In a camera slider's wheel adjuster, a rotating M6 stud has to push on a compression spring with about 120 N. Both sit in a blind bore of 8.6 mm diameter. From the bore's floor, the spring fills the first 11.5 mm at its working length, and the stud's end stops at 14.5 mm. The spring is 8.4 mm outside and 5.6 mm inside, of 1.4 mm wire. The piece between them must keep the turning stud from winding or scraping the spring and hold the spring's end central. 300 are made a year; the bore is dry and may collect dust.

Space along the bore is fixed: 14.5 − 11.5 leaves 3 mm for the disc between stud and spring. It is 8.4 mm across, so it covers the spring's end coil and still slides in the 8.6 mm bore.

A spigot of 5.3 mm reaches 3 mm into the spring, about two wires deep, with 0.3 mm of play. That centres the end coil without binding, and the 0.4 mm chamfer on the tip helps the fitter find the spring in a blind hole.

The stud turns on the flat back. Its tip is about 4.5 mm across, so 120 N presses with some 7 MPa. Stainless 303 resists the scraping, needs no coating that could wear off, and turns easily. The whole shape comes from one bar in one chucking and is parted off at the flat back.

The model, in build123d:

```python
"""Thrust pad; z = 0 is its flat back, on the stud's end, and z points toward the bore's floor."""

from build123d import *

BREAK, SMALL_BREAK = 0.4, 0.3  # chamfers on the spigot's tip and on the disc's edge toward the spring
THRUST_D = 8.4
THRUST_T = 3
SPIGOT_D = 5.3
SPIGOT_L = 3


def outline(corners, plane=Plane.XY):
    """A sketch through (x, y) or (x, y, radius) corners."""
    area = sum(a[0] * b[1] - b[0] * a[1] for a, b in zip(corners, [*corners[1:], corners[0]]))
    with BuildSketch() as sketch:
        Polygon(*[c[:2] for c in corners][::1 if area > 0 else -1], align=None)
        for x, y, radius in (c for c in corners if len(c) > 2 and c[2]):
            fillet(sketch.vertices().sort_by_distance((x, y, 0))[0], radius)
    return plane * sketch.sketch


def section(corners):
    """Half of a round piece, as (radius, z) corners."""
    return outline(corners, Plane.XZ)


tip = THRUST_T + SPIGOT_L
with BuildPart() as pad:
    revolve(section([(0, 0), (THRUST_D / 2, 0), (THRUST_D / 2, THRUST_T - SMALL_BREAK), (THRUST_D / 2 - SMALL_BREAK, THRUST_T), (SPIGOT_D / 2, THRUST_T),
                     (SPIGOT_D / 2, tip - BREAK), (SPIGOT_D / 2 - BREAK, tip), (0, tip)]), Axis.Z)

result = pad.part
```
